In a syringe pump this part links a motor-driven carriage to the plunger and must catch the plunger's thumb pad by itself as it comes down, so that the plunger cannot be sucked onward; pads are 28 to 32 mm across and 2.5 mm thick, and leave toward the front. From the pad's top on the syringe's axis, y up and z forward, a metal tongue 6 mm wide reaches in from behind at y = 8 to 32, ends at z = 10 and has M3 threads at y = 14 and 26; the panel lies at z = −22 and a door at z = 35. A load cell, 12 mm across and 8 mm high with its 2 mm button, sits between pad and tongue and feels up to 200 N; travel is 123 mm, and 100 are needed a year.

The 200 N should not pass through plastic. The cell's pocket breaks into the tongue's slot, so the cell's back rests on the metal tongue itself and the body only holds things in place. That allows PA12, printed without a tool and painted.

Two claws grow from the sides, 1.6 mm thick and 10 mm wide. Their tips stand 25 mm apart, so they hold a 28 mm pad by 1.5 mm a side, and behind the tips there are 32.8 mm for the largest pad. A 32 mm pad bends each claw by 3.5 mm over a free length of 27.8 mm: 1.5 × 1.6 × 3.5 / 27.8² = 1.1% strain, which nylon bears again and again. Sloped noses spread them on the way down. The catch leaves 0.3 mm of play under the pad.

The body is 36 mm wide and clears the panel by 1.5 mm. Two countersunk M3 screws from the front hold it to the tongue, and a 4 mm slot lets the cell's lead out.

CAD program (build123d, mm):

```python
"""Pusher. Open below: the drive runs it down on a syringe of any fill until its two claws have sprung over the pad and the force cell feels it. The pad leaves to the front.
Its origin lies on the syringe's axis at the pad."""

import math
from collections import namedtuple
from build123d import *

Y = Vector(0, 1, 0)
Z = Vector(0, 0, 1)
CUT = Mode.SUBTRACT
SIDES = (-1, 1)
Bore = namedtuple("Bore", "at along d depth kind", defaults=["through"])  # kind: through, blind, flat, sunk, seat, ream, ream blind, tap, tap blind
PITCH = {3: 0.5, 4: 0.7, 5: 0.8, 6: 1, 8: 1.25, 12: 1.75}
TAP_DRILL = {3: 2.5, 4: 3.3, 5: 4.2, 6: 5, 8: 6.8, 12: 10.2}
CLEAR = {3: 3.4, 4: 4.5, 5: 5.5, 6: 6.6, 8: 9}
SUNK_HEAD = 2.24  # ISO 10642, times d
LEAD_IN = 0.3
SYRINGE_AT = Vector(72, 38, 22)
PAD_V = 157
PUSHER_FACE = 20
PUSHER_W = 36
THUMB_T = 2.5
CLAW = (1.6, 10)
CLAW_TIP = 12.5
CLAW_Y = (-8.5, 25)
DRIVE_AT = Vector(80, 32, -30)
CARRIAGE_Z = 117
CARRIAGE_L = 40
TONGUE_T, TONGUE_H, TONGUE_TIP, TONGUE_SCREW_V = 6, 24, 32, (171, 183)
FORCE_CELL, FORCE_BUTTON = (12, 8), 2
TONGUE_V = DRIVE_AT.Y + CARRIAGE_Z + CARRIAGE_L - TONGUE_H


def block(x, y, z, radius=0, axis=Axis.Z, mode=Mode.ADD):
    """A box between two x, two y and two z, its edges along axis rounded."""
    solid = Solid.make_box(x[1] - x[0], y[1] - y[0], z[1] - z[0], Plane((x[0], y[0], z[0])))
    add(solid.fillet(radius, solid.edges().filter_by(axis)) if radius else solid, mode=mode)


def peg(d, at, along, length, mode=Mode.ADD):
    add(Solid.make_cylinder(d / 2, length, Plane(at, z_dir=along)), mode=mode)


def turned(*profile, at=Plane.XY):
    """The solid that a profile of (radius, z) sweeps about z."""
    return at * Solid.revolve(Face(Wire.make_polygon([(r, 0, z) for r, z in profile])), 360, Axis.Z)


def span(size, middle=0):
    return middle - size / 2, middle + size / 2


def point_depth(d):
    return d / 2 / math.tan(math.radians(59))


def drill(holes):
    """Sinks each Bore: blind ones end in the drill's point, and a blind thread has three pitches of core hole beyond it."""
    tools = []
    for hole in holes:
        r, deep = hole.d / 2, hole.depth
        if hole.kind == "tap blind":
            core, end = TAP_DRILL[hole.d] / 2, deep + 3 * PITCH[hole.d]
            profile = [(r, -1), (r, deep), (core, deep), (core, end), (0, end + point_depth(2 * core))]
        elif hole.kind == "ream blind":
            profile = [(r, -1), (r, deep), (r - 0.1, deep), (r - 0.1, deep + 0.7), (0, deep + 0.7 + point_depth(hole.d - 0.2))]
        elif hole.kind == "blind":
            profile = [(r, -1), (r, deep), (0, deep + point_depth(hole.d))]
        elif hole.kind == "sunk":
            head, r = SUNK_HEAD * r, CLEAR[hole.d] / 2
            profile = [(head, -1), (head, 0), (r, head - r), (r, deep + 1), (0, deep + 1)]
        else:
            end = deep + (hole.kind not in ("flat", "seat"))
            profile = [(r, -1), (r, end), (0, end)]
        if "ream" in hole.kind or hole.kind == "seat":
            profile[:1] = [(r + LEAD_IN, -1), (r + LEAD_IN, 0), (r, LEAD_IN)]
        tools.append(turned((0, -1), *profile, at=Plane(hole.at, z_dir=hole.along)))
    add(tools, mode=CUT)


def outline(points, plane=Plane.XY):
    """A closed outline through (x, y, corner radius), as a face on plane."""
    marks = []
    for before, (x, y, r), after in zip(points[-1:] + points, points, points[1:] + points[:1]):
        corner = Vector(x, y)
        a, b = ((Vector(*p[:2]) - corner).normalized() for p in (before, after))
        half = math.radians(a.get_angle(b)) / 2
        marks.append([corner + a * (r / math.tan(half)), corner + (a + b).normalized() * (r / math.sin(half) - r), corner + b * (r / math.tan(half))] if r else [corner])
    edges = []
    for mark, following in zip(marks, marks[1:] + marks[:1]):
        edges += [Edge.make_three_point_arc(*mark)] if len(mark) > 1 else []
        edges.append(Edge.make_line(mark[-1], following[0]))
    return plane * Face(Wire(edges))


floor, face, half = 1.5 - SYRINGE_AT.Z, PUSHER_FACE, PUSHER_W / 2
(thick, wide), (nose, root), catch = CLAW, CLAW_Y, -THUMB_T - 0.3
with BuildPart() as pusher:
    extrude(outline([(-half, FORCE_BUTTON, 4), (half, FORCE_BUTTON, 4), (half, 38, 7), (-half, 38, 7)], Plane.XY.offset(floor)), face - floor, Z)
    fillet(pusher.edges().group_by(Axis.Z)[-1], 3)
    claw = [(half, root + 1), (half - thick, root + 1), (half - thick, catch), (CLAW_TIP, catch), (CLAW_TIP, catch - 0.5), (half - thick + 0.4, nose), (half, nose)]
    for s in SIDES:
        block(sorted((s * (CLAW_TIP - 1), s * (half + 1))), (0, root), span(wide + 2), mode=CUT)
        extrude(outline([(s * x, y, 0) for x, y in claw]), wide / 2, Z, both=True)
    block(span(TONGUE_T + 0.3), (TONGUE_V - PAD_V - 0.15, TONGUE_V - PAD_V + TONGUE_H + 0.15), (floor, TONGUE_TIP - SYRINGE_AT.Z), mode=CUT)
    peg(FORCE_CELL[0] + 0.2, (0, 0, 0), Y, FORCE_CELL[1] + 1, CUT)
    block(span(4), (5, 9), (floor, 0), mode=CUT)  # the force cell's lead
    for v in TONGUE_SCREW_V:
        drill([Bore((0, v - PAD_V, face), -Z, 3, 12, "sunk")])

result = pusher.part
```
